We want the cushion for the left knee support of a stand-up device; it bears on the upper shin.

Datum: centre of the bracket's rear face. The cushion lies against a plastic shell whose rear face is 3 mm behind the datum. Seen from behind, the shell reaches 49 mm inboard, 102 mm outboard, 54.5 mm up and 139.5 mm down. Its face turns towards the rider at both sides: 30° from 42 mm inboard, 48° from 50 mm outboard.

On the shell stands a 5 mm steel plate, to which the cushion is fixed. The plate reaches 30 mm inboard, 62 mm along the outer wing, 36 mm up and 134 mm down. Its threaded holes and access hole must be covered.

The shin presses with up to 1,000 N, for an hour at a time. Riders change often, so the cushion is disinfected each time. 600 a year.

Frequent disinfecting rules out a sewn cover, whose seams hold dirt. I mould the pad in self-skinning polyurethane foam in a shut tool, so the skin is closed and forms with the part.

The pad follows the shell's curve and is 18 mm thick. A pocket in its back, 1.5 mm larger than the steel plate and 5 to 10 mm longer at the outer end, where its wall follows the tool's pull, is 5 mm deep and lets the pad lie on plate and shell together. That leaves 13 mm of foam over the steel. Over a contact of 60 × 80 mm, 1,000 N is about 0.2 MPa, or 1,560 mmHg. Held for an hour, that can cause pressure sores, and a rider without feeling in the legs gets no warning. A common guide for an hour is 0.04 MPa, which this contact reaches at about 190 N, so the pad as drawn does not meet 1,000 N for an hour. Softer foam won't mend it: 1,000 N would need 25,000 mm² of contact, more than a shin offers. Before the pad is made, the device's other supports must take enough of the rider's load to keep the steady push on each shin under 190 N. Pressure and comfort over an hour then have to be tried with riders.

The outline stands about 7 mm past the shell above, below and inboard, so a leg meets foam before the plastic edge. Outboard it ends at 98.5 mm, just inside the shell. The free edge is rounded to 7 mm, and 1.5° of draft lets the pad leave its tool. It is glued to the plate and hides the holes.

CAD program (FreeCAD, mm):

```python
"""Knee pad left."""

import math
import FreeCAD as App
import Part
from FreeCAD import Vector

X, Z = Vector(1, 0, 0), Vector(0, 0, 1)
THIN_T = 5
KNEE_CURVE = [(-110, 40, 0), (-42, 0, 40), (50, 0, 40), (152, 112, 0)]
KNEE_EDGE = [(-52, 56, 16), (50, 56, 20), (64, 46, 20), (102, 42, 28), (103, -30, 50), (72, -72, 50), (56, -141, 18), (-22, -141, 22), (-42, -50, 150)]
KNEE_PAD_T, KNEE_PAD_TIP = 18, 94
KNEE_PLATE, KNEE_WING = [(-30, 36, 6), (-30, -40, 30), (-16, -134, 6), (31, -134, 6), (31, -52, 0)], [(42, -52, 10), (62, -30, 10), (62, 28, 10), (42, 36, 10)]
WALL = 3


def facing(y):
    """A plane across the machine, with x and z as its sketch axes; its normal points forward."""
    return App.Placement(Vector(0, y, 0), App.Rotation(X, 90))


def rounded(corners):
    """A closed wire through corners (u, v, radius)."""
    points = [Vector(u, v, 0) for u, v, _ in corners]
    ends, edges = [], []
    for k, (_, _, radius) in enumerate(corners):
        point = points[k]
        if not radius:
            ends.append((point, point, None))
            continue
        a = (points[k - 1] - point).normalize()
        b = (points[(k + 1) % len(points)] - point).normalize()
        half = a.getAngle(b) / 2
        reach = radius / math.tan(half)
        middle = point + (a + b).normalize() * (radius * (1 / math.sin(half) - 1))
        ends.append((point + a * reach, point + b * reach, middle))
    for k, (start, end, middle) in enumerate(ends):
        if middle is not None:
            edges.append(Part.Arc(start, middle, end).toShape())
        edges.append(Part.LineSegment(end, ends[(k + 1) % len(ends)][0]).toShape())
    return Part.Wire(edges)


def parallel(line, offset, closed=False):
    """The corners of a parallel of a line through (u, v, radius); the offset counts to its left."""
    points = [Vector(u, v, 0) for u, v, _ in line]
    count = len(points)
    ways = [(points[(k + 1) % count] - points[k]).normalize() for k in range(count if closed else count - 1)]
    side = []
    for k, (_, _, radius) in enumerate(line):
        before = ways[k - 1] if closed or k else ways[0]
        after = ways[min(k, len(ways) - 1)]
        a, b = Z.cross(before), Z.cross(after)
        point = points[k] + (a + b) * (offset / (1 + a.dot(b)))
        if radius:
            radius = max(radius - offset * math.copysign(1, a.cross(b).z), 0)
        side.append((point.x, point.y, radius))
    return side


def strip(line, near, far):
    """The band between two parallels of a line through (u, v, radius); they count to its left."""
    return Part.Face(rounded(parallel(line, near) + parallel(line, far)[::-1]))


def grown(corners, by):
    """An outline that is so much larger all round."""
    area = sum(p[0] * q[1] - q[0] * p[1] for p, q in zip(corners, corners[1:] + corners[:1]))
    return parallel(corners, -math.copysign(1, area) * by, closed=True)


def prism(corners, depth, taper):
    """An outline drawn backward from y = 0, narrowing by the taper."""
    front = rounded(corners)
    front.Placement = facing(0)
    back = rounded(grown(corners, -depth * math.tan(math.radians(taper))))
    back.Placement = facing(depth)
    return Part.makeLoft([front, back], True, True)


def knee_band(side, near, far):
    """What lies between two parallels of the shell's front face."""
    curve = [(side * u, v, r) for u, v, r in KNEE_CURVE][::side]
    face = strip(curve, near, far)
    face.translate(Vector(0, 0, -220))
    return face.extrude(Vector(0, 0, 360))


def knee_edge(side, grow, tip):
    return grown([(side * min(u, tip), v, r) for u, v, r in KNEE_EDGE], grow)


def knee_plate_room(side):
    """The plate's outline, seen from the front."""
    bend, tip = (Vector(u, v, 0) for u, v, _ in KNEE_CURVE[-2:])
    way = (tip - bend).normalize()
    wing = [(bend.x + u * way.x, v, r) for u, v, r in KNEE_WING]
    return grown([(side * u, v, r) for u, v, r in KNEE_PLATE + wing], 1.5)


def middle_normal(face):
    u0, u1, v0, v1 = face.ParameterRange
    return face.normalAt((u0 + u1) / 2, (v0 + v1) / 2)


def cushion(edge, band, radius):
    """A foam pad on a curved backing: drafted, with its free edge rounded."""
    pad = prism(edge, 110, 1.5).common(band)
    skin_edges = [e for face in pad.Faces if middle_normal(face).y > 0.4 for e in face.Edges]
    rim = [e for e in skin_edges if sum(e.isSame(other) for other in skin_edges) == 1]
    return pad.makeFillet(radius, rim)


def knee_pad_forms(side):
    """The pad's body, and the pocket in which the plate lies."""
    body = cushion(knee_edge(side, 6, KNEE_PAD_TIP), knee_band(side, 1, WALL + KNEE_PAD_T), 7)
    pocket = prism(knee_plate_room(side), 70, 0.6).common(knee_band(side, -4, WALL + THIN_T))
    return body, pocket


side = 1

body, pocket = knee_pad_forms(side)
pad = body.cut(knee_band(side, -6, WALL)).cut(pocket)

result = pad.removeSplitter()
Part.show(result)
```
